At the rear of a small fan's bearing, a magnet draws the shaft's tip onto a plastic wear disc. We need the piece that holds this magnet, backs the disc and closes the tube so that no oil gets out.

Take the disc's rear face as zero, positive toward the rear. The disc is 7.5 mm across and lies in a 7.9 mm recess. From zero, the tube's bore is 9.0 mm for 4.0 mm, with a flat step at the bottom; a label lies over it at 4.0, with a half-round window that leaves about half of the bore open. The tube is moulded in PBT-GF30. The magnet is 6 mm across and 4 mm high, stands on the disc, and is glued in.

The pull between magnet and shaft is 1.3 N, steady. Air reaches 50 °C. The line has no screws. Quantity: 200,000 a year.

Without screws, and with oil to keep in, a weld all round is the simplest closure. That fixes the material: PBT-GF30, the same as the tube.

The holder is a plain ring 3.5 mm high, which ends 0.5 mm below the label. Its outer 0.7 mm is 9.2 mm across, so 0.2 mm on the diameter melts in the 9.0 mm bore. The rest is a pilot of 8.8 mm. It centres the ring before the weld starts, and the 0.1 mm gap round it takes the melt. The pilot lands on the tube's step, which sets the depth.

The 6.1 mm bore leaves 0.05 mm a side for glue round the magnet. It also leaves the ring overlapping the disc's rim by 0.7 mm, so the disc is backed there as well as by the magnet. The outside narrows from one face and the bore is straight, so the ring is moulded and gated from that face without slides.

The part in CadQuery (millimetres):

```python
"""Magnet holder. With the magnet in it, it plugs the tube's rear end. The gap round its pilot takes the weld's melt. Its depth is
set by the tube's step, on which the pilot lands. Here z = 0 is the ring's rear face and z runs forward, so the disc's rear face is at z = HOLDER_H"""

import cadquery as cq

GLUE, SLIP = 0.05, 0.1  # gaps a side
WELD, WELD_L = 0.2, 0.7  # what an ultrasonic shear weld melts off the diameter, and over what length
BIAS_D = 6
HOLDER_D = 9
HOLDER_H = 3.5


def turned(*corners):
    """A body of revolution about z, from the (r, z) corners of its half section."""
    return cq.Workplane("XZ").polyline(corners).close().revolve(360, (0, 0), (0, 1))


band, pilot, bore = (HOLDER_D + WELD) / 2, HOLDER_D / 2 - SLIP, BIAS_D / 2 + GLUE

result = turned((bore, 0), (band, 0), (band, WELD_L), (pilot, WELD_L + 0.2), (pilot - 0.03, HOLDER_H), (bore, HOLDER_H))
```
